Design the 145.8 MHz radiator of a CubeSat. It is folded against the body for launch and must straighten by itself when a line is melted, with no hinge or motor. A loading coil at the root makes up for its short length, but make it as long as stowage allows.

Distances run from the root end along the stowed path.

- Two M1.6 screws clamp it at 3.5 and 7.5 mm. A soldered feed tag sits under the first.
- It leaves the body through a window 7 mm wide.
- From 8.5 mm it bends 90 degrees over a saddle of R12, 5 mm wide. It then runs straight for 31 mm, and bends 90 degrees the same way over a second R12.
- The tie line, at 2.5 N, pulls on the tip. The line's first guide is at 128 mm; leave 10 mm for the knot. A shrunk sleeve covers the tip and reaches 2 mm past it.

Two a year, −20 to 60 °C.

A thin spring strip can be hinge, motor and radiator at once. On R12 a 0.1 mm strip is strained 0.05 / 12 = 0.4%, and hard 301 springs back from about 0.7%, so it opens fully after storage. A width of 4.5 mm keeps it on the 5 mm saddle.

The length is 116 mm. With the sleeve's 2 mm that leaves the 10 mm asked for before the first guide.

Two 1.8 mm holes take the root screws. A 1 mm hole, 2 mm from the tip, takes the line; the 3.5 mm of strip beside it sees 2.5 / 0.35 = 7 MPa. The free part is formed with a gentle 14 degree curve of R190 before a straight 25 mm tip.

I shear it from tempered strip, then punch and form it. Silver plating carries the radio current and takes the solder.

CAD program (build123d, mm):

```python
"""Short tape antenna."""

from build123d import *

CLEAR = {1.6: 1.8, 2: 2.4, 3: 3.4}
TAPE_W, TAPE_T = 4.5, 0.1  # stowed on R12 it is strained 0.42%, of the 0.7% that the hard strip springs back from
TAPE_HOLES = (3.5, 7.5)
TAPE_FLAT = 1
SHORT_TAPE = dict(root=44.5, sag=[(190, 14)], tip=25)
TIP_HOLE, TIP_HOLE_IN = 1, 2  # in the short tape, under its sleeve, for the tie
DOWN = (Align.CENTER, Align.CENTER, Align.MAX)


def bore(d, depth, lead_in=0):
    """A round hole, down from each place in hand."""
    Cylinder(d / 2, depth, align=DOWN, mode=Mode.SUBTRACT)
    if lead_in:
        Cone(d / 2, d / 2 + lead_in, lead_in, align=DOWN, mode=Mode.SUBTRACT)


def on(z, points):
    return Locations(*[(x, y, z) for x, y in points])


def tape_stations(tape):
    """The middle of the strip at each change of curve, as a place whose x runs along the tape."""
    places = [Pos(), Pos(tape["root"], 0, 0)]
    for k, (radius, angle) in enumerate(tape["sag"]):
        places.append(places[-1] * Pos(0, 0, -radius) * Rot(0, angle, 0) * Pos(0, 0, radius))
        places.append(places[-1] * Pos(TAPE_FLAT if k < len(tape["sag"]) - 1 else tape["tip"], 0, 0))
    return places


tape = SHORT_TAPE
tied = True

stations = [place.position for place in tape_stations(tape)]
with BuildPart() as strip:
    with BuildLine() as path:
        run = Line(stations[0], stations[1])
        for bent, straight in zip(stations[2::2], stations[3::2]):
            TangentArc(run @ 1, bent, tangent=run % 1)
            run = Line(bent, straight)
    with BuildSketch(Plane.YZ):
        Rectangle(TAPE_W, TAPE_T)
    sweep(path=path.wire())
    with on(TAPE_T / 2, [(x, 0) for x in TAPE_HOLES]):
        bore(CLEAR[1.6], TAPE_T)
    if tied:
        with Locations(tape_stations(tape)[-1] * Pos(-TIP_HOLE_IN, 0, TAPE_T)):
            bore(TIP_HOLE, 2 * TAPE_T)

result = strip.part
```
